A gas meter reads the pressure difference across a honeycomb. This sleeve holds the honeycomb in the meter's bore and brings both pressures to the sensor.

Datum: the shoulder at the bore's downstream end.

- The bore is 18.5 mm in diameter. A 0.5 mm screen lies between shoulder and sleeve.
- Two 2 mm sensor taps open into the bore's wall, 4 and 22 mm upstream of the shoulder. The sleeve may end up at any angle.
- The honeycomb is 16.1 mm in diameter and 40 mm long, of thin stainless foil. Gas must not push it downstream.
- Each tap must see the average pressure just before or just behind the honeycomb. The difference is about 5 mbar at full flow.
- A second screen and a screwed ring clamp the sleeve endwise with about 500 N.
- Dry nitrogen, 0 to 50 °C. 1,500 a year.

The taps are 18 mm apart but the honeycomb is 40 mm long, so the upstream pressure has to travel along the outside of the sleeve. A groove 31 mm long does this. Four 2 mm holes feed it, 3 mm before the honeycomb; four more feed a 3 mm groove, 3 mm behind it. Full grooves work at any angle.

Between them a 15 mm land, 18.46 mm in diameter, runs with 0.04 mm of play and keeps the two pressures apart.

The honeycomb presses into a 16 mm bore with a small lead-in, up to a shoulder where the bore narrows to 15.4 mm. The weakest section is the long groove at its holes: 17.7 mm outside, 16 mm inside, about 38 mm² of metal. There 500 N gives 13 MPa, so aluminium 6061 is ample. It is turned, cross-drilled and tumbled to clear burrs from the holes.

The honeycomb is 0.1 mm larger than its bore, and the wall under the land is only 1.23 mm thick. Pressing it in can swell the land by all of its 0.04 mm of play, and the sleeve would jam. So the land is left 0.2 mm oversize and turned to 18.46 mm after pressing, with the sleeve's ends and holes taped against chips.

The part in build123d (millimetres):

```python
"""Element sleeve. Grooves lead the mean pressures before and behind the element to the taps; a close land parts them.

The origin is the sleeve's upstream end and z runs downstream; the shoulder in the meter's bore lies at z = 56.
"""

from build123d import *

UP = (Align.CENTER, Align.CENTER, Align.MIN)
PLAY = 0.04
EDGE = 0.3
BORE = 18.5
STACK_BORE = 16
TAP_D = 2
TAP_PITCH = 18
TAP_LEAD = 3
ELEMENT_L = 40
SLEEVE_L, SLEEVE_SEAT, SLEEVE_EXIT = 55.5, 49, 15.4
SLEEVE_TAPS = (SLEEVE_SEAT - ELEMENT_L - TAP_LEAD, SLEEVE_SEAT + TAP_LEAD)
SLEEVE_ROOT, SLEEVE_GROOVE_W = 17.7, 3
SLEEVE_GROOVES = [(a - SLEEVE_GROOVE_W / 2, b + SLEEVE_GROOVE_W / 2)
                  for a, b in zip(SLEEVE_TAPS, (SLEEVE_TAPS[1] - TAP_PITCH, SLEEVE_TAPS[1]))]


def half_section(*points):
    """The face that a turned piece is revolved from, given as (diameter, z) corners."""
    with BuildSketch(Plane.XZ) as sketch:
        Polygon(*[(d / 2, z) for d, z in points], align=None)
    return sketch.sketch


def groove(root, z0, z1):
    revolve(half_section((root, z0), (2 * root, z0), (2 * root, z1), (root, z1)), Axis.Z, mode=Mode.SUBTRACT)


with BuildPart() as part:
    Cylinder((BORE - PLAY) / 2, SLEEVE_L, align=UP)
    chamfer(part.edges().sort_by(Axis.Z)[-1], EDGE)
    with Locations(Rot(180, 0, 0)):
        CounterBoreHole(SLEEVE_EXIT / 2, STACK_BORE / 2, SLEEVE_SEAT)
        CounterSinkHole(STACK_BORE / 2, STACK_BORE / 2 + 0.15, 1, 30)
    for span in SLEEVE_GROOVES:
        groove(SLEEVE_ROOT, *span)
    with Locations(*[Pos(0, 0, z) * Rot(0, 0, angle) * Rot(90, 0, 0) for z in SLEEVE_TAPS for angle in (-45, 45)]):
        Hole(TAP_D / 2)

result = part.part
```
